Each folding rotor blade on our quadcopter swings on one of these. It is fixed in the aluminium motor bell, and the owner must be able to change a blade with a small driver.

Heights from the bell's top face: the bell is 2.2 mm thick there, with a 1.7 mm relief 0.5 mm deep and then an M1.6 thread right through. The motor's windings begin 2.4 mm down, so nothing may reach them. The blade's root stands on the face; it is 5.5 mm high and 4.8 mm across, with a 2.85 mm bore. The blade must swing freely and stay on. The next pivot is 11 mm away.

At 13,000 rpm the blade pulls sideways with 52 N, acting 4.8 mm above the face. Outdoor use. 160,000 a year.

The pull of 52 N at 4.8 mm makes 250 N mm at the bell's face. An M1.6 thread alone would not survive that in bending. So a 2.7 mm shoulder sits tight on the face and carries it, at 250 / 1.93 = 129 MPa. To keep it from tipping on its edge, the thread must pull with at least 250 / 1.35 = 185 N. Steel of class 10.9 allows about 1,000 N.

The shoulder is 5.7 mm long, which leaves the 5.5 mm root 0.2 mm of float, and 0.15 mm in its bore. A head 4.2 mm across and 0.9 mm high keeps the blade on. The thread ends 2.15 mm down, inside the bell. Its first 0.35 mm is a plain neck, which lies in the relief.

Nothing in this shape keeps the thread from working loose as the motor shakes and the blade swings, and without its screw the blade flies off. So the thread has a patch of thread-locker, and whoever changes a blade fits a new screw with a fresh patch and lets it set before flying.

At 160,000 a year the screw is cold headed with its 1.5 mm hexagon socket and the thread is rolled, so hardly any steel is wasted. It is then hardened and tempered to class 10.9. Blackening would hardly keep rust off outdoors, so the screw is coated with black zinc-nickel, at most 4 µm thick. That adds up to 4 × 4 = 16 µm to the thread's pitch diameter, and tolerance 6g leaves an M1.6 thread 19 µm of room. The sizes of shoulder and head include the coating. The patch of thread-locker goes on last.

The model, in build123d:

```python
"""Blade screw. A shoulder screw, on which the blade swings; its shoulder, tight on the bell, carries the blade's pull of 52 N."""

from build123d import *

CUT = Mode.SUBTRACT
SCREW = 1.6
PITCH_M16, THREAD_BLANK = 0.35, 1.37
BLADE_ROOT_H = 5.5
BLADE_PIN = 2.7
BLADE_HEAD = (4.2, 0.9)
BLADE_THREAD = 2.15
BLADE_FLOAT = 0.2
BLADE_SCREW_TOP, BLADE_SOCKET = BLADE_ROOT_H + BLADE_FLOAT + BLADE_HEAD[1], (1.5, 1.2)

# Coated with black zinc-nickel, at most 0.004 thick, which the sizes of shoulder and head include; then the thread gets a patch of thread-locker
r, under = BLADE_HEAD[0] / 2, BLADE_ROOT_H + BLADE_FLOAT
with BuildPart() as part:
    with BuildSketch(Plane.XZ):
        Polygon((0, -BLADE_THREAD), (SCREW / 2, -BLADE_THREAD), (SCREW / 2, -PITCH_M16), (THREAD_BLANK / 2, -PITCH_M16), (THREAD_BLANK / 2, 0), (BLADE_PIN / 2, 0),
                (BLADE_PIN / 2, under), (r, under), (r, BLADE_SCREW_TOP - 0.25),
                (r - 0.25, BLADE_SCREW_TOP), (0, BLADE_SCREW_TOP), align=None)
    revolve(axis=Axis.Z)
    with BuildSketch(Plane.XY.offset(BLADE_SCREW_TOP)):
        RegularPolygon(BLADE_SOCKET[0] / 2, 6, major_radius=False)
    extrude(amount=-BLADE_SOCKET[1], mode=CUT)

result = part.part
```
